Cable slack on a bicycle brake lever is taken up by unscrewing a hollow M10 x 1 adjuster from the lever's nose. Something must then hold that setting against vibration.
- Outside the nose it has the adjuster's thread to work on, and the nose's flat end, which is about 14 by 13 mm.
- Fingers turn it, wet or gloved, without tools.
- It may use 6 mm of the thread's length and be 18 mm across.
- A 1.6 mm brake wire must pass into it from the side, all along its length.
- The housing pushes the adjuster toward the nose, with 1000 N at the hardest squeeze. The adjuster's own thread in the nose can take this, but a piece tightened against the nose's end takes it first.
- Rain, salt and mud; 200,000 a year.

A jam nut does this with one piece. To make it cheaply I keep one section along its whole length: ribbed 6061 bar, drilled, tapped and parted off, then slit and anodised black.

It is 5 mm wide, which gives five turns of the M10 x 1 thread and leaves the rest for the adjuster. Eight round ribs stand out from a 14 mm body to 16.5 mm, for wet fingers. Their roots are rounded by 0.6 mm, and their tips are chamfered by 0.4 mm at both ends.

A 2 mm slot through one side passes the wire. It takes little of the thread. Once jammed, the ring carries the housing's push: even on three turns, 1000 N shears the thread at under 20 MPa, and 6061-T6 stands about 200 MPa.

The push also spreads the slit ring. At a friction of 0.1 that bends the 2 mm wall opposite the slot to about 240 MPa, not far under the 275 MPa at which 6061-T6 yields. If the ring gives, the adjuster settles on its own thread in the nose: the brake still works, but the ring must be tightened again.

The part in CadQuery (millimetres):

```python
"""Lock ring."""

from math import hypot
import cadquery as cq

THREAD_D = 10
WIRE_SLOT_W = 2  # passes the standard 1.6 mm brake wire
LOCK_W, LOCK_D, LOCK_RIB_D, LOCK_CHAMFER = 5, 14, 16.5, 0.5
RIBS, RIB_D, RIB_ROOT_R = 8, 2.5, 0.6

ribbed = (
    cq.Workplane("XY")
    .transformed(rotate=(0, 0, 180 / RIBS))
    .circle(LOCK_D / 2)
    .extrude(LOCK_W)
    .polarArray((LOCK_RIB_D - RIB_D) / 2, 0, 360, RIBS)
    .circle(RIB_D / 2)
    .extrude(LOCK_W)
    .edges("|Z")
    .filter(lambda e: abs(hypot(e.Center().x, e.Center().y) - LOCK_D / 2) < 0.01)
    .fillet(RIB_ROOT_R)
)

turned_r = LOCK_RIB_D / 2 + 0.1
turned = (
    cq.Workplane("XZ")
    .polyline([
        (THREAD_D / 2, 0),
        (turned_r - LOCK_CHAMFER, 0),
        (turned_r, LOCK_CHAMFER),
        (turned_r, LOCK_W - LOCK_CHAMFER),
        (turned_r - LOCK_CHAMFER, LOCK_W),
        (THREAD_D / 2, LOCK_W),
    ])
    .close()
    .revolve(360, (0, 0, 0), (0, 1, 0))
)

wire_slot = (
    cq.Workplane("XY")
    .box(LOCK_D, WIRE_SLOT_W, LOCK_W, centered=(False, True, False))
    .translate((-LOCK_D, 0, 0))
)

result = ribbed.intersect(turned).cut(wire_slot)
```
